Two lengths of threaded bar lie end to end in a T-slot and hold down a router's table. They must slide in as one piece, so their butt joint needs a link.

- Both bars are aluminium flat, 12.7 x 3.2 mm. Each has 3.1 mm holes on its centreline, 9.5 and 28.5 mm from the joint.
- In use the bars bear up against the slot's lips. Below the lips the slot is 15 mm wide and 7.5 mm high; under that a channel 9 mm wide goes 5 mm deeper.
- The link may stand above the bars only within the slot's mouth, 9 mm wide and 4 mm deep.
- Load: a hand pushing or pulling the pair along the slot, up to 100 N. The nearest table bolt is 82 mm from the joint, so clamping force doesn't pass through the link.
- Number needed: 600 a year.

Only a hand's push passes through this joint, so the room in the slot decides the shape. With a 3.2 mm bar against the lips, 4.3 mm of height is left below it. A second piece of the same 12.7 x 3.2 mm flat fits there with 1.1 mm to spare, and the shop stocks one section for all three pieces.

It is sawn 76 mm long and drilled with four 3.1 mm holes 19 mm apart, to match the bars. That leaves 9.5 mm from the last hole to each end. Two 3 mm blind rivets on each side of the joint keep the bars in line; one would let them pivot. The rivets' lower ends, about 5 mm across, stand in the 9 mm channel and don't drag on the slot's floor.

The model, in CadQuery:

```python
"""Splice."""

import cadquery as cq

BAR_W = 12.7
BAR_T = 3.2
SPLICE_L = 76

# A sawn length of flat stock with its holes.
result = (
    cq.Workplane("XY", origin=(0, 0, -2 * BAR_T))
    .box(BAR_W, SPLICE_L, BAR_T, centered=(True, True, False))
    .faces(">Z")
    .workplane()
    .rarray(1, 19, 1, 4)
    .hole(3.1)
)
```
